A toy drone of 39 g hovers on four small rotors, and two of them turn clockwise, seen from above. Design that propeller; 400,000 are needed a year.

It goes straight onto a plain 0.8 mm steel motor shaft, which ends 4.5 mm above the top of the motor can. A fixed cap round the shaft reaches 0.9 mm above the can. Neighbouring shafts are 45 mm apart and carry rotors of the same size. The outer rim is 25 mm from the shaft, and the guard overhead is 18.7 mm above the can at the shaft, falling to about 14 mm where the blade tips pass nearest the rim.

The motor gives 0.72 mN m at 32,000 rpm, and we want about 15 g of lift there. Expect knocks from fingers and furniture, and replacement by hand.

Two blades in PP bend when they hit something and don't shatter. The diameter is 38.8 mm, which leaves about 6 mm to the next rotor.

The pitch angle falls from 29° near the hub to 13° at the tip, because the tip moves faster through the same air. The blade is widest, 6.8 mm, at about two thirds of its length. It is 0.9 mm thick in the middle and 0.55 mm at the edges. At 32,000 rpm a blade of about 0.07 g, centred 11.5 mm out, pulls with roughly 9 N. Over 3 mm² at the root that is 3 MPa, which is low for PP. The lift is an estimate to be tested.

The bore is 0.86 mm, with three flats set round a 0.72 mm circle. The shaft crushes only the flats, so the hub is gripped firmly but hardly stretched. A small cone leads the shaft in. The mould is gated on top of the hub, which feeds both blades alike.

The anticlockwise twin fits the same shaft and would push the toy down there, and without a mark the two are easily confused. So each blade carries a raised letter A on top near the hub, 2 mm high and 0.15 mm proud; one on each keeps the balance. A new propeller takes the letter of the one it replaces or, if that is lost, of the one diagonally opposite. The twin's designer is asked for a B of the same size in the same place.

The part in FreeCAD (millimetres):

```python
"""Propeller A. Turns clockwise, seen from above.

z = 0 is the hub's underside, 1.3 mm above the motor can. MOTOR_Z, CAN_TOP and PROP_Z are heights above the toy's feet.
"""

import math
import FreeCAD as App
import Part
from FreeCAD import Vector

LEAD_IN = 0.3
MOTOR_Z = 12.2
CAN_L = 15
SHAFT_D = 0.8
SHAFT_OUT = 4.5
CAN_TOP = MOTOR_Z + CAN_L
PROP_D, PROP_Z = 38.8, 28.5
PROP_BORE, PROP_PRESS = 0.86, 0.08  # three flats in the bore are crushed by the shaft, so that the hub is hardly stretched
SPINNER_D, SPINNER_H, SPINNER_ROUND, NECK_D, NECK_H = 4.8, 5.6, 1.5, 3.4, 1.1
BLADE_Z, BLADE_T, BLADE_EDGE, CAMBER, TIP_ROUND = 2.7, 0.9, 0.55, 0.025, 2.2
BLADE = ((1.2, 3.2, 31), (4.3, 4.7, 29), (7.4, 5.8, 25), (10.5, 6.5, 21), (13.6, 6.8, 17.5), (16.7, 6.7, 15), (19.8, 6.2, 13))  # radius, width, pitch angle
LETTER_R, LETTER_RISE = 5, 0.17  # the letter's middle, and its upright rise: 0.15 square to the pitched blade


def lean(height, angle):
    return height * math.tan(math.radians(angle))


def prism(points, height):
    points = [Vector(x, y, 0) for x, y in points]
    return Part.Face(Part.makePolygon(points + points[:1])).extrude(Vector(0, 0, height))


def camber_line(x, y, pitch, hand):
    """A point on the middle surface of the blade along +x; hand 1 turns anticlockwise, seen from above."""
    return Vector(x, y, BLADE_Z + hand * lean(y, pitch) - CAMBER * y * y)


hand = -1

sections = []
for x, width, pitch in BLADE:
    ribs = [(camber_line(x, y, pitch, hand), Vector(0, 0, t / 2)) for y, t in ((-width / 2, BLADE_EDGE), (0, BLADE_T), (width / 2, BLADE_EDGE))]
    upper, lower = [p + t for p, t in ribs], [p - t for p, t in ribs]
    sections.append(Part.Wire([
        Part.Arc(*upper).toShape(),
        Part.makeLine(upper[2], lower[2]),
        Part.Arc(*lower[::-1]).toShape(),
        Part.makeLine(lower[0], upper[0]),
    ]))
blade = Part.makeLoft(sections, True, False, False, 8)
outline_w = max(row[1] for row in BLADE) + 0.3
outline = Part.makeBox(PROP_D / 2, outline_w, SPINNER_H, Vector(0, -outline_w / 2, 0))
tip_edges = [e for e in outline.Edges if e.CenterOfMass.x > PROP_D / 2 - 0.01 and abs(e.CenterOfMass.z - SPINNER_H / 2) < 0.01]
blade = blade.common(outline.makeFillet(TIP_ROUND, tip_edges))

# an A, 2 high, that tells the propeller from its anticlockwise twin
letter = prism([(-1, -1), (1, -0.2), (1, 0.2), (-1, 1)], SPINNER_H)
letter = letter.cut(prism([(-1.5, -0.82), (0.55, 0), (-1.5, 0.82)], SPINNER_H))
letter = letter.fuse(Part.makeBox(0.3, 1.1, SPINNER_H, Vector(-0.4 - 0.15, -0.55, 0))).removeSplitter()
letter = letter.translated(Vector(LETTER_R, 0, 0))
letter = letter.common(blade.translated(Vector(0, 0, LETTER_RISE)))

grip = (SHAFT_D - PROP_PRESS) / 2
round_y, round_z = SPINNER_D / 2 - SPINNER_ROUND, SPINNER_H - SPINNER_ROUND
round_mid = SPINNER_ROUND * math.sqrt(0.5)
round_start, round_end = Vector(0, SPINNER_D / 2, round_z), Vector(0, round_y, SPINNER_H)
half = Part.Wire(
    Part.makePolygon([round_end, Vector(0, 0, SPINNER_H), Vector(0, 0, 0), Vector(0, NECK_D / 2, 0), Vector(0, SPINNER_D / 2, NECK_H), round_start]).Edges
    + [Part.Arc(round_start, Vector(0, round_y + round_mid, round_z + round_mid), round_end).toShape()]
)
prop = Part.Face(half).revolve(Vector(0, 0, 0), Vector(0, 0, 1), 360)
blades = [s.rotated(Vector(0, 0, 0), Vector(0, 0, 1), angle) for angle in (0, 180) for s in (blade, letter)]
prop = prop.multiFuse(blades).removeSplitter()

bore_h = CAN_TOP + SHAFT_OUT - PROP_Z
corner_r = grip / math.cos(math.pi / 3)
flats = prism([(corner_r * math.cos(math.radians(a)), corner_r * math.sin(math.radians(a))) for a in (0, 120, 240)], bore_h)
prop = prop.cut(Part.makeCylinder(PROP_BORE / 2, bore_h).common(flats))
prop = prop.cut(Part.makeCone(grip + LEAD_IN, grip - 0.05, LEAD_IN + 0.05))

result = prop.removeSplitter()
Part.show(result)
```
